Each fork of a driverless pallet truck needs a nose that steers it into the pallet and holds a sensor looking ahead. Lengths are measured back from the fork's tip, and heights from the floor with the forks lowered.

1. The fork's top plate runs to the tip. Its underside is at 78.6 mm, and ahead of the webs it narrows from about 150 mm to about 70 mm.
2. The fork's two side webs end 130 mm back. They are 170 mm apart outside, and their lower edges have risen to 36 mm there.
3. The pallet's pocket is 227 mm wide and 100 mm high.
4. The sensor is a threaded M12 × 1 barrel, 50 mm long, set level on the fork's centre line. The top plate must shelter its face.
5. The nose rubs along wooden blocks at up to 0.3 m/s.
6. 400 a year.

Rubbing on blocks calls for smooth flanks without a step. One strip of 4.8 mm S235 is bent twice into a blunt wedge and welded under the top plate. Its sides start at the webs' full 170 mm and close to 84 mm at the front, at about 21° to the direction of travel. With an 84 mm front in a 227 mm pocket, a fork can be 70 mm off centre and still find its way in.

The strip is 42.6 mm high and fills the space from the webs' raised lower edge to the top plate. The front wall stands 18 mm behind the fork's tip, so the plate above shelters the sensor. An M12 × 1 thread goes through that wall at 57 mm, the middle of its height.

CAD program (CadQuery, mm):

```python
"""Fork nose. It leads in to the fork's full width. Its y runs forward, with the fork's tip at y = 1550, and its z is the height over the floor."""

import math
import cadquery as cq

T48 = 4.76
T63 = 6.35
FORK_W = 170
FORK_TOP = 85
FORK_L = 1150
HEEL_Y = 400
NOSE_L = 130
NOSE_HALF = 42
TIP_Y = HEEL_Y + FORK_L
FORK_UNDER = FORK_TOP - T63
NOSE_Y = TIP_Y - NOSE_L
SENSOR_WALL = TIP_Y - 18
TIP_SENSOR_Z = 57

BOTTOM_Z = 36
BEND_R = 6  # inside radius
OUTER_R = BEND_R + T48

w, start = FORK_W / 2, NOSE_Y + 1.8

turn = math.atan2(SENSOR_WALL - start, w - NOSE_HALF)
bend_x = NOSE_HALF - OUTER_R * math.tan(turn / 2)
bend_y = SENSOR_WALL - OUTER_R


def bend(r, a):
    """Point on the bend at radius r, turned by a from the front wall."""
    return bend_x + r * math.sin(a), bend_y + r * math.cos(a)


# Half of the bent sheet, with its end cut square
half = (
    cq.Workplane("XY", origin=(0, 0, BOTTOM_Z))
    .moveTo(w, start)
    .lineTo(*bend(OUTER_R, turn))
    .threePointArc(bend(OUTER_R, turn / 2), bend(OUTER_R, 0))
    .lineTo(0, SENSOR_WALL)
    .lineTo(0, SENSOR_WALL - T48)
    .lineTo(*bend(BEND_R, 0))
    .threePointArc(bend(BEND_R, turn / 2), bend(BEND_R, turn))
    .lineTo(w - T48 * math.sin(turn), start - T48 * math.cos(turn))
    .close()
    .extrude(FORK_UNDER - BOTTOM_Z)
)
nose = half.mirror("YZ", union=True)

sensor_hole = (
    cq.Workplane("XZ", origin=(0, SENSOR_WALL, TIP_SENSOR_Z))
    .circle(12 / 2)
    .extrude(T48 + 1)
)

result = nose.cut(sensor_hole)
```
